- Holds the small screw drive that raises a robot's mops, and guides its slider. 200,000 a year.
- Datum: the screw's axis, at the motor's mounting face; heights upward.
- Chassis: two Ø5 posts at (±13, 4), tops at 0, for 2.2 mm screws.
- Gearmotor: hangs below, face 12 × 10, M1.6 threads at (±4.5, 0). Its M4 screw rises 25.
- Slider: 13 wide, 10 deep, 5 high. Its underside travels from 3.1 to 18.1; it mustn't turn.
- A lug of the mop gearbox, 12.7 wide, follows on top of the slider.
- Switch board: upright, 15 wide, 1.2 thick, front face at y = 15.5, lower edge at 1.6, upper edge at 28.5.
- Deck of the robot: closes over the board, with its underside at 28.6.
- Load: 80 N along the screw if it stalls, pulling the motor down.

Four things must line up with one screw, so one moulding locates them all: motor, slider, switches and chassis posts.

The base is a plate 1.6 mm thick, with an ear at each post. A stall puts 40 N on each ear. At 3.5 mm from the plate's edge that is 140 N mm on a section of 5.6 × 1.6 mm, or 59 MPa in bending. The posts stand 4 mm off the screw's axis, which adds some 40 MPa of shear from twisting. Glass-filled nylon carries this; a plain ABS plate would be past its strength.

Two cheeks rise 21 mm beside the slider, with 0.15 mm of play at the root. They keep it from turning over its whole travel, and the gearbox's lug still passes between them.

Behind the slider, two posts 17 mm high have facing grooves. The switch board drops into them from above and needs no screw, as the deck, 0.1 mm over its upper edge, keeps it in. Everything points one way, so the mould opens with a straight pull.

CAD program (build123d, mm):

```python
"""Lift bracket. Carries the lift's motor, keeps its slider from turning, and holds its switches in two grooves. The screw's axis is the origin. Drawn upside down: z runs downward, and the motor's mounting face is at z = 51.6."""

import math
from build123d import *

SIDES = (-1, 1)  # right, left
DRAFT = 0.6
LEAD_IN = 0.4
LIFT_SEAT = (50, 51.6)
LIFT_EARS = [(s * 13, 4) for s in SIDES]
SLIDER, SLIDER_Z, LIFT_SWITCH_Y = (13, 10), (28.5, 33.5), 15.5
SMALL = (1.75, 2.5, 5)


def polar(r, angle, centre=(0, 0)):
    return centre[0] + r * math.cos(math.radians(angle)), centre[1] + r * math.sin(math.radians(angle))


def bearing_to(a, b):
    return math.degrees(math.atan2(b[1] - a[1], b[0] - a[0]))


def rect(x0, x1, y0, y1, r=0):
    with BuildSketch() as sketch:
        with Locations(((x0 + x1) / 2, (y0 + y1) / 2)):
            Rectangle(abs(x1 - x0), abs(y1 - y0))
        if r:
            fillet(sketch.vertices(), r)
    return sketch.sketch


def poly(*corners):
    """A polygon; a third number rounds that corner."""
    points = [c[:2] for c in corners]
    turning = sum(a[0] * b[1] - a[1] * b[0] for a, b in zip(points, points[1:] + points[:1]))
    with BuildSketch() as sketch:
        Polygon(*(points if turning > 0 else points[::-1]), align=None)
        for x, y, r in (c for c in corners if len(c) == 3):
            fillet(sketch.vertices().sort_by_distance((x, y, 0))[0], r)
    return sketch.sketch


def hull(*circles):
    """A band drawn round circles (x, y, r), which are listed anticlockwise."""
    pairs = list(zip(circles, circles[1:] + circles[:1]))
    normals = [bearing_to(a, b) - math.degrees(math.acos((a[2] - b[2]) / math.dist(a[:2], b[:2]))) for a, b in pairs]
    with BuildSketch() as sketch:
        with BuildLine():
            for (a, b), start, end in zip(pairs, normals, normals[1:] + normals[:1]):
                Line(polar(a[2], start, a), polar(b[2], start, b))
                ThreePointArc(*[polar(b[2], start + (end - start) % 360 * f, b) for f in (0, 0.5, 1)])
        make_face()
    return sketch.sketch


def prism(sketch, z0, z1, draft=DRAFT, end=0):
    """The sketch, drawn at z0 and extruded to z1; it narrows by the draft, and end is the radius of its far edge."""
    solids = []
    for face in sketch.faces():
        solid = extrude(face if face.normal_at().Z > 0 else -face, abs(z1 - z0), taper=draft, mode=Mode.PRIVATE).solid()
        if end:
            solid = solid.fillet(end, solid.edges().group_by(Axis.Z)[-1])
        solids.append(Pos(0, 0, z0) * (solid if z1 > z0 else solid.mirror(Plane.XY)))
    return solids


def pad(sketch, z0, z1, draft=DRAFT, on=Plane.XY, mode=Mode.ADD, end=0):
    add([on * solid for solid in prism(sketch, z0, z1, draft, end)], mode=mode)


def pocket(sketch, z0, z1, draft=DRAFT, on=Plane.XY, end=0):
    pad(sketch, z0, z1, draft, on, Mode.SUBTRACT, end)


def revolved(*profile):
    """A profile of (r, z) corners, revolved about z."""
    return revolve(Plane.XZ * poly(*profile), Axis.Z, mode=Mode.PRIVATE).solid()


def spin(*profile, at=((0, 0),), mode=Mode.ADD):
    solid = revolved(*profile)
    add([Pos(*place[:2]) * solid for place in at], mode=mode)


def bosses(places, d, root, tip, draft=DRAFT, mode=Mode.ADD):
    """Round bosses, d across at the tip."""
    spin((0, root), (d / 2 + abs(tip - root) * math.tan(math.radians(draft)), root), (d / 2, tip), (0, tip), at=places, mode=mode)


def lead_in(places, d, mouth, bottom, depth=LEAD_IN):
    """The chamfer at the mouth of a bore."""
    deep = mouth + math.copysign(depth, bottom - mouth)
    spin((0, mouth), (d / 2 + LEAD_IN, mouth), (d / 2 + LEAD_IN - depth, deep), (0, deep), at=places, mode=Mode.SUBTRACT)


def holes(places, d, mouth, bottom, draft=0):
    bosses(places, d, mouth, bottom, draft, Mode.SUBTRACT)


def bores(places, d, mouth, bottom, draft=0):
    """Holes that take a pin, shaft or bearing."""
    holes(places, d, mouth, bottom, draft)
    lead_in(places, d, mouth, bottom)


ORIGIN = [(0, 0)]

(top, under), half, y = LIFT_SEAT, SLIDER[0] / 2 + 0.2, LIFT_SWITCH_Y
with BuildPart() as bracket:
    pad(rect(-half - 2.8, half + 2.8, -6, y + 3.4, 1) + hull(*[(*ear, 2.8) for ear in LIFT_EARS]), top, under, 0)
    for s in SIDES:
        pad(rect(s * (half - 0.05), s * (half + 2.2), -5, 5), top, SLIDER_Z[0] + 0.5, 0.5)
        pad(rect(s * 5.8, s * (half + 2.7), y - 1.8, y + 3), top, 33, 0.5)
    pocket(rect(-7.75, 7.75, y - 0.25, y + 1.45), 33, top, 0.5)
    bores(ORIGIN, 4.6, under, top)
    holes([(s * 4.5, 0) for s in SIDES], 1.8, top, under)
    holes(LIFT_EARS, SMALL[1], top, under)

result = bracket.part
```
